- The iron of a small induction motor's stator: it carries the field and holds the winding.
- Outside: an aluminium casing, bore 88.00 mm, with a ledge that stops the core at one end. Core and casing can come near 120 °C, and the core must not turn or creep then. The casing can be drilled.
- Inside: a rotor 51.4 mm across and 120 mm long, with 0.3 mm of air a side.
- Winding: three phases, four poles, two slots per pole and phase. Each slot takes 140 wires of 0.5 mm and film insulation, drawn in from the bore.
- Flux 1.9 mWb a pole at 50 Hz; torque 2.1 N m.
- Runs in oil.
- 3,000 a year.

Alternating flux calls for thin sheet, so the core is a 120 mm stack of stamped, interlocked M400-50A laminations. The winding sets 24 slots.

Teeth and yoke are sized to work equally hard. Half the pole flux passes a 5.05 mm yoke: 0.95 mWb/(5.05 × 120 mm²) = 1.6 T. The teeth have parallel sides, 2.7 mm apart, and reach about the same. The slots between them widen outward to a round bottom, and the copper fills less than half of each. The mouths are 2.2 mm wide, so that 0.5 mm wires can be drawn in.

The outside is ground to 88.09 mm and the casing is shrunk on. Aluminium grows faster than steel, and the 0.09 mm is used up after 0.09/(88 × 11e-6) = 93 K. So a 4 mm hole at mid-length takes a pin through the casing. It enters the yoke over a tooth, where the iron is deepest.

The model, in build123d:

```python
"""Stator core."""

from math import cos, radians, sin, tan
from build123d import *

SHRINK_FIT = 0.09
STATOR_D = 88
STATOR_BORE = 52
STACK = 120
SLOTS, TOOTH, SLOT_MOUTH, SLOT_TOP, SLOT_BOTTOM = 24, 2.7, 2.2, 27, 39
PIN_D = 4
PIN_L = 8


def revolved(outline):
    """A round body from its half section: corners are (diameter, z), or (diameter, z, chamfer or fillet, size)."""
    with BuildPart() as body:
        with BuildSketch(Plane.XZ) as section:
            with BuildLine():
                Polyline([(d / 2, z) for d, z, *_ in outline], close=True)
            make_face()
            for d, z, *corner in outline:
                if corner:
                    corner[0](section.vertices().sort_by_distance((d / 2, z))[0], corner[1])
        revolve(axis=Axis.Z)
    return body.part


PIN_HOLE = [(0, -1), (PIN_D, -1), (PIN_D, PIN_L + 0.5), (0, PIN_L + 0.5 + PIN_D / 2 * tan(radians(31)))]
PIN_SUNK = PIN_L - 2
STATOR_PIN = Rot(0, 0, 2.5 * 360 / SLOTS) * Pos(STATOR_D / 2 + PIN_SUNK, 0, STACK / 2) * Rot(0, -90, 0)  # over a tooth; holds the stack when the casing is hot
SLOT_HALF = 180 / SLOTS  # the teeth have parallel sides
LEAN = radians(SLOT_HALF)
SLOT_CENTRE = (SLOT_BOTTOM + TOOTH / 2) / (1 + sin(LEAN))


def slot_r(centre):
    return centre * sin(LEAN) - TOOTH / 2


def slot(inset=0, centre=SLOT_CENTRE, end=SLOT_TOP):
    """The room between two teeth: round about centre, and cut square at end."""
    r = slot_r(centre) - inset
    side = centre - r * sin(LEAN), r * cos(LEAN)
    top = end, side[1] - (side[0] - end) * tan(LEAN)
    with BuildSketch() as room:
        with BuildLine():
            Polyline(side, top, (top[0], -top[1]), (side[0], -side[1]))
            ThreePointArc(side, (centre + (r if end < centre else -r), 0), (side[0], -side[1]))
        make_face()
    return room.sketch


def stator_stack(stock=0):
    with BuildPart() as core:
        with BuildSketch():
            Circle((STATOR_D + SHRINK_FIT) / 2 + stock)
            Circle(STATOR_BORE / 2 - stock, mode=Mode.SUBTRACT)
            with PolarLocations(0, SLOTS):
                add(slot(), mode=Mode.SUBTRACT)
            with PolarLocations(STATOR_BORE / 2, SLOTS):
                Rectangle(4, SLOT_MOUTH, mode=Mode.SUBTRACT)
        extrude(amount=STACK)
    return core.part


with BuildPart() as core:
    add(stator_stack())
    add(STATOR_PIN * revolved(PIN_HOLE), mode=Mode.SUBTRACT)

result = core.part
```
